- Holds one end of a slanting stay that props the overhanging end of a conveyor.
- The stay ends in an eye 12 mm thick and 28 mm across, on a 10 mm bolt. The eye lies flat against one side of this part.
- Datum is the flat steel face that the part stands on: the bolt's axis is 35 mm out from it and parallel to it.
- The stay may leave at 34 to 72 degrees from the horizontal. It pushes with up to 1 kN when someone leans on the conveyor.
- It stands on stainless 3 mm thick: four a cell on the upright face of a rail 140 mm high, two hanging across the underside of a 40 mm square tube with 6 mm corners. The tube's stays leave at 72 degrees.
- The rail has slots along it, 9 mm high, and the weld may cross one.
- Wet, washed nightly.
- Quantity: 240 a year.

The eye sits beside the lug, not in a fork, so the push acts off-centre and bends the plate sideways. With 8 mm plate the offset is 6 + 4 = 10 mm. Across the bolt hole, 1,000 x 10 / (33.5 x 8² / 6) gives 28 MPa. The plate works harder at the weld on the tube, where only 28 mm of its width holds and the stay lies 18 degrees off the lug's line. The push there is 951 N along the lug and 309 N across it, 35 mm out: 951 x 10 / (28 x 8² / 6) + 309 x 35 / (8 x 28² / 6) + 951 / (28 x 8) = 32 + 10 + 4 = 46 MPa, which is still low for 304. A fork would remove that bending but take two plates and more welding.

The blank is 55 x 44 mm, laser-cut with its hole, and welded along the straight edge. Where a slot in the rail crosses that edge, 35 mm of it are left to weld, more than on the tube. Across the 40 mm tube it overhangs by 2 mm at each side, and the tube's 28 mm flat carries the weld. The hole is 10.5 mm, an easy fit for the bolt, and lies 35 mm from the weld, so the eye's rim clears the face by 21 mm. The two free corners are rounded by 14 mm. At the weld, square corners would stand 2 mm out past the tube's sides, sharp, and leave an open gap over its round corners that holds wash water. So the two lugs for the tube have 8 x 8 mm cut off each of these corners, and reach their full width only 8 mm below the tube. Their edge is 28 mm long, and the weld runs right round it. The four lugs for the rail keep both corners square, flat on its face: with the corners cut, a slot would leave only 28 - 9 = 19 mm to weld. That makes 80 cut and 160 square lugs a year. The program draws the tube's lug, and with CORNER_CUT = 0 the rail's.

CAD program (CadQuery, mm):

```python
"""Stay lug."""

import cadquery as cq

RAIL_X = 930
STAY_LUG_T = 8
STAY_FOOT = (965, 228)
CORNER_CUT = 8  # for the tube, whose flat is 28 wide; 0 for the rail, where a slot may take 9 of the weld


def lug(length, width, r, t, cut=0):
    """The edge at x = 0 is welded; cut is taken off both of its corners."""
    body = cq.Workplane("XY").box(length, width, t, centered=(False, True, False))
    body = body.edges("|Z and >X").fillet(r)
    if cut:
        body = body.edges("|Z and <X").chamfer(cut)
    return body


result = (
    lug(STAY_FOOT[0] - RAIL_X + 20, 44, 14, STAY_LUG_T, CORNER_CUT)
    .faces(">Z")
    .workplane(origin=(STAY_FOOT[0] - RAIL_X, 0, STAY_LUG_T))
    .hole(10.5)
)
```
